Please design the rear closure of a small battery housing that works at 500 m, 5 MPa, in sea water.

The 6061 tube is 127 mm outside. From its end face inward, the bore is 117 mm for 14 mm, then tapers to a smooth 115 mm between 17 and 36 mm. Three M5 x 12 countersunk screws come in radially, 8 mm from the end, at 60, 180 and 300°; their heads sit 0.5 mm under the tube's skin.

Inside, the closure carries the battery stack on three M4 rods, on an 80 mm circle at the same angles, each screwed in 10 mm. Outside it takes a cable connector with an 11 mm radius plug, a pressure vent 17 mm across flats, both 7/16-20 UNF, and a 25 mm anode disc on an M5 screw. People open it on the bench several times a season. Six a year.

A piston plug seals on the smooth bore, and the sea pushes it home. I turn it from 6061-T6, the tube's own alloy, and anodise it.

The plug is 114.84 mm across and reaches in 34 mm. Two grooves with a 111 mm floor hold 2.5 mm O-rings in a 2 mm gap, a 20% squeeze. They start at 20 and 26.4 mm, well inside the smooth length. A wider pilot, 116.84 mm, fills the mouth and takes the radial screws.

An 8 mm flange sits on the tube's end. The sea's 5 x π/4 x 127² = 63 kN on about 1,620 mm² of contact is 39 MPa.

The connector is in the middle, the vent 26 mm to one side and the anode 32 mm to the other, so a spanner and a plug both fit. Blind holes for rods and anode leave solid metal between them. Two notches, 2.5 mm wide under the flange, take blades to lever the cap out against its O-rings.

CAD program (CadQuery, mm):

```python
"""Relay rear cap."""

import math
import cadquery as cq

RELAY_ZINC = (-32, 0)

D = 127
SEAL = 115  # bore that the O-rings run in
WIDE = 117  # bore of the mouth, which keeps the rings off the screw holes
MOUTH = 14  # depth of the mouth
PLUG = 34  # how far a cap reaches in
CORD = 2.5
ROOT = 111  # diameter of the grooves' floor, which stretches the rings by 2%
SCREW = 5
SCREW_LENGTH = 12
CLOCK = 60  # angle of the first screw
SCREW_AT = round(0.6 * MOUTH)
GROOVE = round(1.36 * CORD, 1)
GROOVES = [MOUTH + 6 + k * (GROOVE + 3) for k in range(2)]

CAP_PLAY = 0.16
PRY_W, PRY_CUTTER, PRY_LAND = 2.5, 40, 1  # two notches under each cap's flange take the blades that lever it out
CAP_FLANGE = 8
PORT = 11.11
PORT_THREAD = 15
ROD_CIRCLE, ROD_IN = 40, 10  # chassis rods M4
RELAY_VENT = (26, 0)
THREAD_PITCH = {4: 0.7, 5: 0.8, PORT: 1.27}
TAP_DRILL = {4: 3.3, 5: 4.2, PORT: 9.9}
SUNK_BELOW = 0.5
Z = cq.Vector(0, 0, 1)


def polar(radius, angle, z=0):
    return cq.Vector(radius * math.cos(math.radians(angle)), radius * math.sin(math.radians(angle)), z)


def tapped(at, along, size, thread, depth=None):
    """A drilled and tapped hole, from its mouth along a direction."""
    mouth = cq.Workplane(cq.Plane(origin=at, normal=along))
    drilled = mouth.circle(TAP_DRILL[size] / 2).extrude(depth or thread + 3 * THREAD_PITCH[size])
    return drilled.union(mouth.circle(size / 2).extrude(thread, combine=False))


plug, pilot = (SEAL - CAP_PLAY) / 2, (WIDE - CAP_PLAY) / 2

# A cap's plug, from its inner end to the shoulder, which lies at z = 0, then its flange
part = (
    cq.Workplane("XZ")
    .polyline([
        (0, PLUG),
        (plug - 0.8, PLUG),
        (plug, PLUG - 2),
        (plug, MOUTH + 1),
        (pilot, MOUTH - 1),
        (pilot, 0),
        (D / 2, 0),
        (D / 2, 1 - CAP_FLANGE),
        (D / 2 - 1, -CAP_FLANGE),
        (0, -CAP_FLANGE),
    ])
    .close()
    .revolve(360, (0, 0, 0), (0, 1, 0))
)

for start in GROOVES:
    part = part.cut(
        cq.Workplane("XY", origin=(0, 0, start)).circle(SEAL / 2 + 1).circle(ROOT / 2).extrude(GROOVE)
    )

# The centres of the two crescents
pry_notches = [polar((WIDE + PRY_CUTTER) / 2 + PRY_LAND, CLOCK + turn) for turn in (90, 270)]
part = part.cut(cq.Workplane("XY").pushPoints(pry_notches).circle(PRY_CUTTER / 2).extrude(-PRY_W))

screw_thread = math.ceil(SCREW_LENGTH + SUNK_BELOW - (D / 2 - pilot) + 1.5 * THREAD_PITCH[SCREW])
for angle in (CLOCK, CLOCK + 120, CLOCK + 240):
    part = part.cut(tapped(polar(pilot, angle, SCREW_AT), polar(-1, angle), SCREW, screw_thread))

for x, y in [(0, 0), RELAY_VENT]:
    part = part.cut(tapped(cq.Vector(x, y, -CAP_FLANGE), Z, PORT, PORT_THREAD, CAP_FLANGE + PLUG))

part = part.cut(tapped(cq.Vector(*RELAY_ZINC, -CAP_FLANGE), Z, 5, 8))

for angle in (60, 180, 300):
    part = part.cut(tapped(polar(ROD_CIRCLE, angle, PLUG), Z * -1, 4, ROD_IN + 2))

result = part
```
